An action camera of 160 g rides on the nose of a quadcopter. It has the standard two-finger foot, 15 mm round at the hinge, and an M5 bolt; the user tilts it and tightens the bolt with one key.

Datum: the top plate's upper face on the frame's centre line, y forward from the frame centre. Four M3 screws at (±15.75, 70) and (±15.75, 90) pass through the mount and must clamp the plate hard to the cage below. Each has a headed aluminium collar, 4.5 mm outside and 2.5 mm high, with a rim 6.5 mm across and 0.7 mm thick.

Propellers of 76.2 mm radius turn about (±99.2, 79.7); keep out of their discs. The camera must have room to tilt upward above the plate.

In a crash the mount should bend and spare the camera. Flexible plastic can't be printed in-house. Plan for 1,500 a year.

The mount has to bend in a crash and hold firm in flight, so it is TPU, moulded because the shop can't print it. A screw clamped on TPU alone would loosen as the plastic creeps. The base is therefore 2.5 mm thick, level with the collars, which carry the clamping force. Recesses 0.5 mm deep under the 0.7 mm rims leave 0.2 mm of squeeze to hold the base.

Three prongs take the camera's two fingers: 3.3 mm gaps, a 3.1 mm middle prong and a 5.2 mm bore. The hinge is 12 mm above the plate, and the prongs slope back to a long heel that braces them.

An M5 thin nut snaps behind a barb in the right prong, so one key is enough. A slide forms bore and pocket together. A core hollows the prongs' root from below. The base's widest corner clears the propeller disc by 1.5 mm in plan.

The model, in build123d:

```python
"""Camera mount."""

import math
from build123d import *

TPU_DRAFT = 0.5
TPU_LEAN = math.tan(math.radians(TPU_DRAFT))
CHEEK_X, CHEEK_T = 13, 5.5
CAGE_X = CHEEK_X + CHEEK_T / 2
CAGE_TOP_Y = (70, 90)
MOUNT_OUTLINE = [(7, 91.7), (10.6, 96.2), (12.6, 96.2), (20.3, 93.1), (21.5, 76.7), (19.8, 74.7), (20.3, 65.6), (11.6, 63), (7.5, 65.6)]
MOUNT_T, MOUNT_BEVEL, MOUNT_RECESS, MOUNT_RECESS_D = 2.5, 0.7, 0.5, 6.7
COLLAR_D = 4.5
PRONG_Y, PRONG_H, PRONG_HEEL_Y, PRONGS_W = 82.8, 9.5, 67.5, 20.6
PRONG_R, PRONG_T, PRONG_GAP, PRONG_BORE = 7.5, 3.1, 3.3, 5.2  # standard three-prong action camera mount
PRONG_GAP_FLOOR = [(93, 0.8), (82, 0.8), (77.5, 2.6), (75, 5.7), (72, 3), (70.5, 3)]
PLINTH = 1.3
MOUNT_CORE, MOUNT_CORE_W = [(70, 0), (74.3, 5), (75.5, 5), (80, 0)], 15  # hollows the prongs' root from below
M5_FLATS, M5_NUT_T, NUT_POCKET, NUT_BARB = 8, 2.5, 3.2, 0.35


def both_sides(half):
    """A closed outline from its right half."""
    return [*half, *((-p[0], *p[1:]) for p in reversed(half) if p[0])]


def pair(x, y):
    return [(x, y), (-x, y)]


def corners(points, convex, concave):
    """An outline anticlockwise, as (x, y, corner radius)."""
    if sum(a[0] * b[1] - b[0] * a[1] for a, b in zip(points, [*points[1:], points[0]])) < 0:
        points = points[::-1]
    out = []
    for a, b, c in zip([points[-1], *points], points, [*points[1:], points[0]]):
        turn = (b[0] - a[0]) * (c[1] - b[1]) - (b[1] - a[1]) * (c[0] - b[0])
        out.append((b[0], b[1], b[2] if len(b) > 2 else convex if turn > 0 else concave))
    return out


def outline(points, convex=0, concave=0):
    """The face inside an outline, with its corners rounded."""
    rows = corners(points, convex, concave)
    with BuildSketch() as face:
        Polygon(*[row[:2] for row in rows], align=None)
        for x, y, radius in rows:
            if radius:
                fillet(face.vertices().sort_by_distance((x, y, 0))[0], radius)
    return face.sketch


def prong_bore(reach=PRONGS_W):
    """The hinge bolt's bore, and the pocket in which its nut snaps behind a barb."""
    with BuildPart() as bore:
        with BuildSketch(Plane.YZ.offset(-PRONGS_W / 2 - 1)):
            with Locations((PRONG_Y, MOUNT_T + PRONG_H)):
                Circle(PRONG_BORE / 2)
        extrude(amount=PRONGS_W)
        with BuildSketch(Plane.YZ.offset(PRONGS_W / 2 - NUT_POCKET)):
            with Locations((PRONG_Y, MOUNT_T + PRONG_H)):
                RegularPolygon(M5_FLATS / 2, 6, major_radius=False)
        extrude(amount=M5_NUT_T)
        for depth, flats in ((NUT_POCKET - M5_NUT_T, M5_FLATS - 2 * NUT_BARB), (0, M5_FLATS)):
            with BuildSketch(Plane.YZ.offset(PRONGS_W / 2 - depth)):
                with Locations((PRONG_Y, MOUNT_T + PRONG_H)):
                    RegularPolygon(flats / 2, 6, major_radius=False)
        loft()
        extrude(bore.faces().sort_by(Axis.X)[-1], amount=reach)
    return bore.part


def prong_band(width, lean):
    """A band across the prongs that has this width at the hinge, with draft on both sides."""
    with BuildPart() as band:
        section = both_sides([(width / 2 - lean * (z - PRONG_H), MOUNT_T + z) for z in (0, PRONG_H + 2 * PRONG_R)])
        extrude(Plane.XZ.offset(-PRONG_Y) * outline(section), amount=PRONGS_W, both=True)
    return band.part


def mount_core():
    with BuildPart() as core:
        extrude(Plane.YZ * outline(MOUNT_CORE), amount=MOUNT_CORE_W, both=True)
        extrude(outline(both_sides([(MOUNT_CORE_W / 2, y) for y in (PRONG_HEEL_Y, PRONG_Y)])), amount=PRONG_H, taper=2 * TPU_DRAFT, mode=Mode.INTERSECT)
    return core.part


run, front = PRONG_Y - PRONG_HEEL_Y, PRONG_Y + PRONG_R
back_slope = math.atan2(PRONG_H, run) + math.asin(PRONG_R / math.hypot(PRONG_H, run))
foot = front + TPU_LEAN * PRONG_H
prong = [(PRONG_HEEL_Y, 0), (foot, 0), (front - TPU_LEAN * (PRONG_R + PRONG_H), (front - PRONG_HEEL_Y) * math.tan(back_slope), PRONG_R)]
gap = [*PRONG_GAP_FLOOR, *((PRONG_GAP_FLOOR[k][0], PRONG_H + 2 * PRONG_R) for k in (-1, 0))]
with BuildPart() as mount:
    extrude(outline(both_sides(MOUNT_OUTLINE)), amount=MOUNT_T)
    chamfer(mount.edges().group_by(Axis.Z)[-1], MOUNT_BEVEL)
    prongs = extrude(Plane.YZ * Pos(0, MOUNT_T) * outline(prong), amount=PRONGS_W, both=True, mode=Mode.PRIVATE)
    add(prongs & prong_band(PRONGS_W, TPU_LEAN))
    with BuildSketch(Plane.XY.offset(MOUNT_T)):
        add(outline(both_sides([(PRONGS_W / 2 + PLINTH, y) for y in (PRONG_HEEL_Y - PLINTH / 2, foot)])))
    extrude(amount=PLINTH, taper=45)
    gaps = extrude(Plane.YZ * Pos(0, MOUNT_T) * outline(gap), amount=PRONGS_W, both=True, mode=Mode.PRIVATE)
    with Locations(*pair((PRONG_T + PRONG_GAP) / 2, 0)):
        add(gaps & prong_band(PRONG_GAP, -TPU_LEAN), mode=Mode.SUBTRACT)
    with Locations(*[(*p, MOUNT_T) for y in CAGE_TOP_Y for p in pair(CAGE_X, y)]):
        CounterBoreHole(COLLAR_D / 2, MOUNT_RECESS_D / 2, MOUNT_RECESS)
    add([prong_bore(), mount_core()], mode=Mode.SUBTRACT)

result = mount.part
```
